Behind the front panels of an enclosed package lift, an upright on the left carries one end of three cross beams, which help to carry an 80 kg control cabinet, and two ties that run back to the mast. It stands on a foot plate 247 mm above the floor and may reach 3,260 mm, within 80 mm behind the front guard and against the left guard; heights above the foot are 828, 1,853 and 2,968 mm for the beams' centres, 297 and 2,558 mm for the ties, 561 and 1,951 mm for M6 front-guard screws, 1,858, 2,590.5 and 2,625.5 mm for M6 side-guard screws, and 43 and 193 mm for a screen's M6 screws. Cables must enter from the right at 888 mm and leave to the left at 313 mm, shielded in between; one is needed per machine, 12 a year.

The cables decide the form: a closed tube carries the load and shields them at once. S235 square tube, 80 x 80 x 6, is sawn to 3,008 mm, drilled, tapped, welded into its frame and powder coated.

Strength has plenty in hand. Half the cabinet, about 390 N hanging some 225 mm ahead of the post's centre, gives 88 Nm and roughly 2 MPa. The 68 mm inside leaves room to bend the cables, and the flat sides give beams and ties a seat for their welds.

The 6 mm wall takes M6 threads directly, since no one could hold a nut inside. Guard screws enter the front and left faces. The cable holes are 25 mm, for rubber grommets, and lie 13 mm forward of the centre.

The model, in CadQuery:

```python
"""Left frame post."""

import cadquery as cq

HALF, PROFILE = 585, 35
INNER = HALF - PROFILE
BASE_TOP, HOOD_TOP, SILL, GUARD_TOP = 235, 1130, 2855, 3260
FOOT_T = 12
COLUMN_FOOT = BASE_TOP + FOOT_T
GROMMET_D = 25
POST_W, POST_H, POST_WALL, POST_TOP = 80, 80, 6, 3255
POST_X, POST_Y = INNER - POST_W / 2, PROFILE + POST_H / 2
POST_WAY_Y, POST_WAY_Z, POST_OUTLET_Z = 62, 1135, 560  # the cable holes: their place behind the front guard's outer face, and the heights of inlet and outlet above the floor
MID = PROFILE / 2
FRONT_RAILS = (BASE_TOP + MID, 808, 2198, GUARD_TOP - MID)
SIDE_RAILS = (HOOD_TOP + MID, 2105, SILL - MID, SILL + MID, GUARD_TOP - MID)
FRONT_FIX, SIDE_FIX = 35, 30  # from the ends of a rail to the screws that hold it to the steel
SCREEN_SCREWS_Y = POST_Y
SCREEN_SCREWS_Z = (290, 440)
SIDE_FIX_Y = 2 * PROFILE + SIDE_FIX

corner_radius = min(2 * POST_WALL, 8)
length = POST_TOP - COLUMN_FOOT


def on_side(y, z):
    return (y - POST_Y, z - COLUMN_FOOT)


# Box section
inside = (
    cq.Workplane("XY")
    .rect(POST_W - 2 * POST_WALL, POST_H - 2 * POST_WALL)
    .extrude(length)
    .edges("|Z")
    .fillet(corner_radius - POST_WALL)
)
post = (
    cq.Workplane("XY")
    .rect(POST_W, POST_H)
    .extrude(length)
    .edges("|Z")
    .fillet(corner_radius)
    .cut(inside)
)

# Each hole goes through one wall only
front_wall = cq.Workplane("XZ", origin=(0, -POST_H / 2 + POST_WALL, 0))
left_wall = cq.Workplane("YZ", origin=(-POST_W / 2, 0, 0))
right_wall = cq.Workplane("YZ", origin=(POST_W / 2 - POST_WALL, 0, 0))

front_screws = (
    front_wall
    .pushPoints([(POST_X - (INNER - FRONT_FIX), z - COLUMN_FOOT) for z in FRONT_RAILS[1:-1]])
    .circle(6 / 2)
    .extrude(POST_WALL)
)
side_screws = (
    left_wall
    .pushPoints(
        [on_side(SIDE_FIX_Y, z) for z in SIDE_RAILS[1:-1]]
        + [on_side(SCREEN_SCREWS_Y, z) for z in SCREEN_SCREWS_Z]
    )
    .circle(6 / 2)
    .extrude(POST_WALL)
)
cable_inlet = (
    right_wall
    .pushPoints([on_side(POST_WAY_Y, POST_WAY_Z)])
    .circle(GROMMET_D / 2)
    .extrude(POST_WALL)
)
cable_outlet = (
    left_wall
    .pushPoints([on_side(POST_WAY_Y, POST_OUTLET_Z)])
    .circle(GROMMET_D / 2)
    .extrude(POST_WALL)
)

result = post.cut(front_screws).cut(side_screws).cut(cable_inlet).cut(cable_outlet)
```
